- Front and top of the electronics tower at the back of a benchtop analyzer; the lid hangs on it.
- Origin: bench level, middle of the width; depth counts rearward from the wall's front face.
- Two end frames have inner faces at x ±458. M4 screws pass through them at depth 42, heights 325, 405 and 485 mm.
- The deck's underside is at 292 mm. The tower's top is at 510, and its back at depth 88, where a panel ends at height 508.
- Three hinges at x -338, 0 and 338, each with two M3 screws 30 mm apart at height 501.5, go into an 8 mm bar bonded behind.
- With the lid shut, gas struts load each hinge with about 130 N rearward and, less the lid's weight, 93 N up.
- An M4 earth stud is pressed into the left side, depth 14, height 330.
- Visible, in a lab; 400 a year.

I fold one sheet of 1.5 mm steel into front, top and two side flanges. Laser and brake need no tooling at 400 a year, and no welds show.

The top flange runs back 88 mm and closes the tower. It also stiffens the hinge line: the screws lie 8.5 mm under it, so the hinges' rearward push goes into the flange edgewise, where it is 88 mm deep. The side flanges are 52 mm deep, which leaves 7 mm of sheet beyond the holes for the M4 screws. These are 5.5 mm, to allow for bending error.

The flanges stop short of each other at the corners, so each folds freely. But a top flange that ended at x ±455 all the way back would leave a 3 mm slot into the tower beside each end frame. So from depth 4 mm rearward, just past its bend, this flange widens to x ±457.5, 0.5 mm short of the frames; there it passes 1.5 mm above the side flanges and still folds freely. Only a notch of 3 x 4 mm stays open at each front corner. The wall starts at 293 mm, behind the deck's edge, and hides that joint. The top flange's open edges are broken, since hands reach them, and the wall is powder coated, with a bare patch round the earth stud.

CAD program (CadQuery, mm):

```python
"""Rear wall. Its front face lies at y = 212, so y is depth plus 212."""

from math import sqrt
import cadquery as cq

UP = (0, 0, 1)
BACK = (0, 1, 0)
SIDES = (1, -1)  # right, left
CLEAR = {2: 2.4, 3: 3.4, 4: 4.5, 5: 5.5, 8: 9}  # clearance holes, ISO 273 medium

HALF_WIDTH = 475
REAR = 300
DECK, DECK_T = 300, 8
UNDER = DECK - DECK_T
TOWER, TOWER_FACE, PANEL_T = 510, 212, 1.5
CHEEK_T = 15
INNER = HALF_WIDTH - CHEEK_T
FRAME_T = 2
FLANGE = 24
BOARD_PLATE_Y = 240
TOWER_SCREWS = [(254, z) for z in (325, 405, 485)]  # y and height of the M4 screws through side flanges and end frames
WALL_EARTH = (226, 330)
HINGE_Z = 511
HINGES = (-338, 0, 338)
HINGE_DROP = -9.5
HINGE_PITCH = 30


def block(x0, x1, y0, y1, z0, z1):
    return cq.Workplane("XY", origin=(x0, y0, z0)).box(x1 - x0, y1 - y0, z1 - z0, centered=False)


def flange(corner, out, fold, length, width, t):
    """A flange with a bend radius of one thickness. corner: where the outer faces would meet; out: the web's way toward it; fold: the flange's way."""
    plane = cq.Plane(origin=corner, xDir=out, normal=cq.Vector(*out).cross(cq.Vector(*fold)))
    c = sqrt(0.5)
    return (
        cq.Workplane(plane)
        .moveTo(-2 * t, 0)
        .threePointArc((-2 * t + 2 * t * c, 2 * t - 2 * t * c), (0, 2 * t))
        .lineTo(0, width)
        .lineTo(-t, width)
        .lineTo(-t, 2 * t)
        .threePointArc((-2 * t + t * c, 2 * t - t * c), (-2 * t, t))
        .close()
        .extrude(length / 2, both=True)
    )


def make_rear_wall():  # masked round its earth stud
    t, half = PANEL_T, INNER - FRAME_T
    top = TOWER - 2 * t
    part = (
        block(-half + 2 * t, half - 2 * t, TOWER_FACE, TOWER_FACE + t, UNDER + 1, top)
        .union(flange((0, TOWER_FACE, TOWER), UP, BACK, 2 * half - 4 * t, REAR - TOWER_FACE, t))
        .union(block(-half + 0.5, half - 0.5, TOWER_FACE + 4, REAR, TOWER - t, TOWER))  # past its bend the top widens, and closes the slots beside the end frames
    )
    for s in SIDES:
        part = part.union(
            flange((s * half, TOWER_FACE, (UNDER + 1 + top) / 2), (s, 0, 0), BACK, top - UNDER - 1, BOARD_PLATE_Y + FLANGE - TOWER_FACE, t)
        )
    tower_holes = cq.Workplane("YZ").pushPoints(TOWER_SCREWS).circle(5.5 / 2).extrude(half, both=True)
    hinge_holes = (
        cq.Workplane("XZ", origin=(0, TOWER_FACE, 0))
        .pushPoints(hinge_screws(HINGE_Z))
        .circle(CLEAR[3] / 2)
        .extrude(-t)
    )
    earth_hole = cq.Workplane("YZ", origin=(-half, 0, 0)).center(*WALL_EARTH).circle(4 / 2).extrude(t)
    return part.cut(tower_holes).cut(hinge_holes).cut(earth_hole)


def hinge_screws(z=0):
    return [(x + s * HINGE_PITCH / 2, z + HINGE_DROP) for x in HINGES for s in SIDES]


result = make_rear_wall()
```
